The fixed outer ring of a robot joint's output bearing. Its inner ring is a single piece, so the rollers have to get in after the rings are nested. Datum: this part's rear face; plus is forward.

- 44 crossed rollers, 6 mm thick and 5.8 long, on an 85 mm circle at +5.9 mm, leaning 45° in turn; up to 700 N on one.
- Inner ring: 84 mm across.
- Shaft seal: 84 x 94 x 5, outer face at +17 mm.
- Behind the datum, a gear rim is clamped on. Inside 88 mm its front is a 0.3 mm diaphragm, which flexes and must not be touched. A cover's 110 mm skirt reaches to +1.7 mm and centres this part, with 0.02 mm of mean play.
- Twelve M4 screws pass right through on 102 mm. Four M3 screws of the cover arrive from behind on the same circle, at 75° and every 90° on, 7 mm or less deep.
- A plug 8.98 mm across, with a 3 mm cross pin on the 102 mm circle, fills the rollers' way in.
- 2,000 a year.

With a whole inner ring, either this ring is split or the rollers enter through its side. A whole ring has no halves to align and screw together, so it gets a radial loading hole. A leaning roller measures at most (6 + 5.8) / √2 = 8.3 mm across its corners, and a 9 mm reamed hole lets it through. The hole sits midway between two M4 holes.

A blind 3 mm hole from the rear crosses it for the plug's pin. The raceway is ground with the plug pinned in, so the rollers meet no step. The pin for grinding is 20 mm long and stands about 6 mm proud at the rear, so that it can be drawn out again to load the rollers; a pin that ends flush in the blind hole could not. The flush pin goes in last.

The ring is 100Cr6, turned with stock, drilled, hardened at the raceway and ground. It is 17.2 mm high and 109.98 mm across, ground to fit the skirt. The bore is 86 mm, 1 mm clear of the inner ring. In front it opens to 94 mm, 5.2 mm deep, which sinks the seal by 0.2 mm. A chamfer opens the rear edge to 88 mm, to leave the gear's diaphragm free to flex.

The model, in build123d:

```python
"""Hat outer ring. z points forward, and the rear face, the brief's datum, lies at z = -33.7."""

import math
from build123d import *

BREAK = 0.3
ROOT = 0.5
PILOT_FIT = 0.02
DRILL_POINT, SINK = 140, 0.4  # a countersink is SINK wider than its thread or hole
PITCH = {2.5: 0.45, 3: 0.5, 4: 0.7, 5: 0.8, 6: 1}
CLEAR = {3: 3.4, 4: 4.5, 5: 5.5, 6: 6.6}  # ISO 273
DOWEL = 3
RELIEF_W, RELIEF_DEPTH = 1.1, 0.2  # wheel relief at the root of a V raceway
RACE_GAP = 0.5  # from the rollers' circle to each ring
COVER_SCREWS = 4
REAR_SCREW_ANGLE = 75
OUTER_D, OUTER_RING_Z, OUTER_CHAMFER = 110, -16.5, 0.8
OUTER_PCD, OUTER_HOLES = 102, 12  # size 25 mounting pattern, for M4
MAIN_SEAL, MAIN_SEAL_SINK = (84, 94, 5), 0.2
HAT_RACE_D = 85
HAT_RACE_Z = -27.8
HAT_ROLLER = 6
PLUG_D = 9
PLUG_ANGLE = 135
PLUG_LEAD_IN = 10
RIM_Z = -33.7
RIM_BORE = 88


def vee(race_d, level, roller, side):
    """The corners of a 90 degree raceway with its wheel relief, from the front; side is 1 in an outer ring, -1 in an inner."""
    half = roller / math.sqrt(2)
    land, neck, floor = (race_d + 2 * side * depth for depth in (RACE_GAP, half - RELIEF_W / 2, half + RELIEF_DEPTH))
    front = [(land, half - RACE_GAP), (neck, RELIEF_W / 2), (floor, RELIEF_W / 2)]
    return [(d, level + z) for d, z in front] + [(d, level - z) for d, z in reversed(front)]


HAT_RING_BORE = HAT_RACE_D + 2 * RACE_GAP
MAIN_SEAL_Z = OUTER_RING_Z - MAIN_SEAL_SINK - MAIN_SEAL[2]
HAT_OUTER_RING = [
    (MAIN_SEAL[1], OUTER_RING_Z, BREAK), (OUTER_D - PILOT_FIT, OUTER_RING_Z, OUTER_CHAMFER), (OUTER_D - PILOT_FIT, RIM_Z, BREAK), (HAT_RING_BORE, RIM_Z, (RIM_BORE - HAT_RING_BORE) / 2),
    *reversed(vee(HAT_RACE_D, HAT_RACE_Z, HAT_ROLLER, 1)), (HAT_RING_BORE, MAIN_SEAL_Z), (MAIN_SEAL[1], MAIN_SEAL_Z, -ROOT)]


def outline(corners):
    """A half section as (radius, level, bend) points; bend is the radius of the arc that leads to the point, + if it turns left."""
    spots, points = [Vector(d / 2, z) for d, z, *_ in corners], []
    for k, (here, (_, _, *edge)) in enumerate(zip(spots, corners)):
        back, ahead = (spots[k - 1] - here).normalized(), (spots[(k + 1) % len(spots)] - here).normalized()
        if not edge:
            points.append((here.X, here.Y, 0))
            continue
        radius = max(-edge[0], 0)
        leg = radius / math.tan(math.radians(back.get_angle(ahead) / 2)) if radius else edge[0]
        start, end = here + back * leg, here + ahead * leg
        points += [(start.X, start.Y, 0), (end.X, end.Y, math.copysign(radius, ahead.cross(back).Z))]
    return points


def section(corners):
    """That half section as a sketch in the XZ plane."""
    points = outline(corners)
    with BuildSketch(Plane.XZ) as half:
        with BuildLine():
            for start, (*end, bend) in zip(points[-1:] + points, points):
                if bend:
                    RadiusArc(start[:2], tuple(end), -bend)
                elif math.dist(start[:2], end) > 1e-6:
                    Line(start[:2], tuple(end))
        make_face()
    return half.sketch


def polar(radius, degrees):
    return radius * math.cos(math.radians(degrees)), radius * math.sin(math.radians(degrees))


def bolt_circle(pcd, count, start=0):
    return [polar(pcd / 2, start + 360 * k / count) for k in range(count)]


def on_face(level, spots, way=1):
    """Places for holes in the face at that level; way is -1 on a face that looks to the rear."""
    return [Location((x, y, level), (0 if way > 0 else 180, 0, 0)) for x, y in spots]


def drill_point(d):
    return d / 2 / math.tan(math.radians(DRILL_POINT / 2))


def tap_drill_depth(thread, depth):
    return depth + 2 * PITCH[thread]


def blind_thread(thread, depth):
    """The room of a countersunk, tapped blind hole below z = 0."""
    core, drilled = thread - PITCH[thread], tap_drill_depth(thread, depth)
    with BuildPart() as hole:
        revolve(section([(0, 0), (thread + SINK, 0), (thread, -SINK / 2), (thread, -depth), (core, -depth), (core, -drilled), (0, -drilled - drill_point(core))]), Axis.Z)
    return hole.part


OUTER_SPOTS = bolt_circle(OUTER_PCD, OUTER_HOLES)
REAR_SPOTS = bolt_circle(OUTER_PCD, COVER_SCREWS, REAR_SCREW_ANGLE)
PLUG_DOWEL_SPOT = polar(OUTER_PCD / 2, PLUG_ANGLE)
REAR_THREAD_DEPTH = 8
PLUG_DOWEL_DEPTH = 13.5


def dowel_hole():
    with BuildPart() as hole:
        revolve(section([(0, 0), (DOWEL, 0), (DOWEL, -PLUG_DOWEL_DEPTH), (0, -PLUG_DOWEL_DEPTH - drill_point(DOWEL))]), Axis.Z)
    return hole.part


with BuildPart() as ring:
    revolve(section(HAT_OUTER_RING), Axis.Z)
    with Locations(on_face(OUTER_RING_Z, OUTER_SPOTS)):
        CounterSinkHole(CLEAR[4] / 2, (CLEAR[4] + SINK) / 2, counter_sink_angle=90)
    with Locations(on_face(RIM_Z, REAR_SPOTS, -1)):
        add(blind_thread(3, REAR_THREAD_DEPTH), mode=Mode.SUBTRACT)
    with Locations(Plane((*polar(OUTER_D / 2, PLUG_ANGLE), HAT_RACE_Z), z_dir=(*polar(1, PLUG_ANGLE), 0))):  # the rollers go in here
        CounterSinkHole(PLUG_D / 2, PLUG_LEAD_IN / 2, OUTER_D / 4, 90)
    with Locations(on_face(RIM_Z, [PLUG_DOWEL_SPOT], -1)):
        add(dowel_hole(), mode=Mode.SUBTRACT)

result = ring.part
```
